Two clear doors of an etching chamber are each held shut by a quarter-turn knob. Behind the door, the knob's shaft turns the piece wanted here over the inner face of the wall.
- Shaft: 10 mm across with two flats 7 mm apart; an M4 screw with a 12 mm washer holds the piece on its end
- Doorway edge: 22 mm from the shaft's axis; the wall's inner face is level with the end of an 18 mm sleeve on which the piece bears
- The uncompressed seal holds the door 0.8 mm off the wall; turning the knob must draw it shut
- Two 5 mm pins, their centres 11.5 mm to one side of the shaft's axis and 15 mm along the piece, must stop it when shut and when open
- Open, it must lie wholly within the doorway
- A spring washer pulls it against the wall with 30 N; a separate lock resists forcing
- Alkali vapour
- 24 a year, for 12 machines

The stop pins fix the width: their faces are 11.5 − 2.5 = 9 mm from the axis, so a tongue 18 mm wide meets them squarely at both ends of the quarter turn. Turned open, it stays 22 − 9 = 13 mm inside the doorway's edge.

It is a strip with round ends, reaching 28 + 9 = 37 mm from the axis, so 15 mm lies over the wall. I laser-cut it from 3.04 mm stainless 304, which stands the vapour.

The face toward the wall is then bevelled all round at 20°, 1.3 mm deep. As the knob turns, this ramp meets the edge of the doorway and draws the door in. The seal holds the door off by 0.8 mm, so the ramp starts with 0.5 mm in hand; a square edge would strike the wall. Below the bevel, 1.74 mm of straight flank remains for the pins.

The hole follows the shaft's two flats with 0.1 mm on each side, so the knob turns the tongue without a key. Tumbling takes off the burrs.

CAD program (CadQuery, mm):

```python
"""Latch tongue."""

import cadquery as cq

PLATE = 3.04
LATCH_D = 10
LATCH_FLATS = 7
TONGUE_L = 28
TONGUE_W = 18
TONGUE_BEVEL, TONGUE_RAMP = 1.3, 20  # depth and angle of the ramp that draws the door onto its seal

tongue = (
    cq.Workplane("XY", origin=(TONGUE_L / 2, 0, 0))
    .slot2D(TONGUE_L + TONGUE_W, TONGUE_W)
    .extrude(PLATE - TONGUE_BEVEL)
    .faces(">Z")
    .workplane()
    .slot2D(TONGUE_L + TONGUE_W, TONGUE_W)
    .extrude(TONGUE_BEVEL, taper=90 - TONGUE_RAMP)
)

latch_hole = (
    cq.Workplane("XY")
    .circle(LATCH_D / 2 + 0.1)
    .extrude(PLATE)
    .intersect(cq.Workplane("XY").rect(2 * LATCH_D, LATCH_FLATS + 0.2).extrude(PLATE))
)

result = tongue.cut(latch_hole)
```
